Seven of these lie side by side as the work bed of a benchtop router. Dimensions run from the strip's middle.

- Together they fill 609 mm from front to rear. The machine's legs pass 316 mm to the left and right.
- They rest on three tubes, at 0 and ±185 mm along the strip, and end 15 mm above them, level with the rim.
- On each tube, two M5 screws come up 14.5 mm to either side of the strip's middle, into toothed slot nuts 8.3 mm wide.
- Customers clamp with M6 nuts for 8 mm T-slots, whose cavity must be at least 14.5 × 7 mm. Clamps pull up to 1,000 N; the bed should lift no more than 0.2 mm.
- Work weighs up to 200 N, spread over three strips.
- The nuts must earth every strip. Chips and dust are constant.
- Make 420 a year.

But for two shallow lines across the top, the section is the same from end to end, and 420 strips of 626 mm come to 263 m a year, so one extrusion die replaces all the slot milling. I choose 6063-T6.

Each strip is 86.8 mm wide on an 87 mm pitch. Three T-slots at 29 mm then run on evenly across the seams. Two grooves underneath lie between the slots and take the M5 nuts. Slots and grooves are each 12 mm deep, leaving 3 mm of metal beyond them, and the webs between are about 2.7 mm. The lower edges are cut back 4.5 mm. Ordinary extrusion tolerance at this width is about ±0.5 mm, more than the 0.2 mm seam, and the T-slot cavities are drawn at their least size. The die drawing therefore gives the width as 86.8 +0.2/−0.8 mm, a band as wide as the ordinary one, and the cavities plus tolerances only. No strip is then wider than its pitch and no cavity smaller than 14.5 × 7 mm, though a seam may open to 1 mm.

With a second moment of 15,600 mm⁴, 1,000 N between two tubes lifts the strip 0.015 × 1,000 × 185³/(69,000 × 15,600) = 0.09 mm. The ends overhang by 128 mm and lift about 1.5 mm, which misses the aim. No stiffer section cures that: a solid bar of this size, with 24,400 mm⁴, would still lift 1.5 × 15,600/24,400 = 0.96 mm. Nor does another tube fit nearer the ends, where the gantry's cables pass close under the bed. Clamps therefore belong further in. The free end rises more than the strip at the clamp. With 1,000 N at 25 mm outside an outer tube's middle, 210 mm from the strip's middle, the end lifts 1,000 × (128 × 25 × 0.29 × 185 + 128 × 25²/2 − 25³/6)/(69,000 × 15,600) = 0.19 mm. Two lines across the top, 1 mm wide and 0.3 mm deep, mark that distance, and the manual must keep every clamp between them. The very end takes only 130 N, which lifts it 0.19 mm, but an M6 nut pulls that at about 0.2 × 130 × 0.006 = 0.16 N m, less than fingers give. The lead engineer must choose whether the bed is sold with this limit or with the greater lift at its ends.

The strips are left bare, so the nuts' teeth reach clean metal.

The model, in build123d:

```python
"""Bed strip."""

from build123d import *

STRIP_SLOTS = 3
SLOT_PITCH = 29
STRIP_W, STRIP_H = STRIP_SLOTS * SLOT_PITCH, 15
BED_WIDTH = 626
SLOT_MOUTH, SLOT_W, SLOT_LIP, SLOT_DEEP = 8, 14.5, 5, 12  # T-slot 8, for M6 nuts; the cavity has plus tolerances only
GROOVE_MOUTH, GROOVE_W, GROOVE_LIP, GROOVE_DEEP = 6.2, 9, 3, 12  # slot 6 underneath, for M5 nuts 8.3 wide
STRIP_UNDERCUT, STRIP_SEAM, STRIP_R, MOUTH_R = 4.5, 0.2, 0.6, 1.2  # the width is 86.8 +0.2/-0.8
CLAMP_LIMIT, LINE_W, LINE_DEEP = 210, 1, 0.3  # lines across the top; clamps stay between them


def pair(centre, pitch, angle=0):
    """Two points about a centre, on a line at that angle."""
    half = Vector(pitch / 2, 0).rotate(Axis.Z, angle)
    return [(centre[0] + s * half.X, centre[1] + s * half.Y) for s in (-1, 1)]


def strip_section():
    half = (STRIP_W - STRIP_SEAM) / 2
    with BuildSketch() as section:
        Rectangle(2 * half, STRIP_H, align=(Align.CENTER, Align.MIN))
        with Locations(*[((k - (STRIP_SLOTS - 1) / 2) * SLOT_PITCH, STRIP_H) for k in range(STRIP_SLOTS)]):
            Rectangle(SLOT_MOUTH, SLOT_DEEP, align=(Align.CENTER, Align.MAX), mode=Mode.SUBTRACT)
            with Locations((0, -SLOT_LIP)):
                Rectangle(SLOT_W, SLOT_DEEP - SLOT_LIP, align=(Align.CENTER, Align.MAX), mode=Mode.SUBTRACT)
        with Locations(*pair((0, 0), SLOT_PITCH)):
            Rectangle(GROOVE_MOUTH, GROOVE_DEEP, align=(Align.CENTER, Align.MIN), mode=Mode.SUBTRACT)
            with Locations((0, GROOVE_LIP)):
                Rectangle(GROOVE_W, GROOVE_DEEP - GROOVE_LIP, align=(Align.CENTER, Align.MIN), mode=Mode.SUBTRACT)
        with Locations(*pair((0, 0), 2 * half)):
            Rectangle(2 * STRIP_UNDERCUT, GROOVE_DEEP, align=(Align.CENTER, Align.MIN), mode=Mode.SUBTRACT)
        corners = [(Vector(v), MOUTH_R if v.Y > STRIP_H - 1 and abs(v.X) < half - 1 else STRIP_R) for v in section.vertices()]
        for point, radius in corners:
            fillet(section.vertices().sort_by_distance(point)[0], radius)
    return section.sketch


with BuildPart() as strip:
    extrude(Plane.YZ * strip_section(), amount=BED_WIDTH / 2, both=True)
    with Locations((-CLAMP_LIMIT, 0, STRIP_H), (CLAMP_LIMIT, 0, STRIP_H)):
        Box(LINE_W, STRIP_W, 2 * LINE_DEEP, mode=Mode.SUBTRACT)

result = strip.part
```
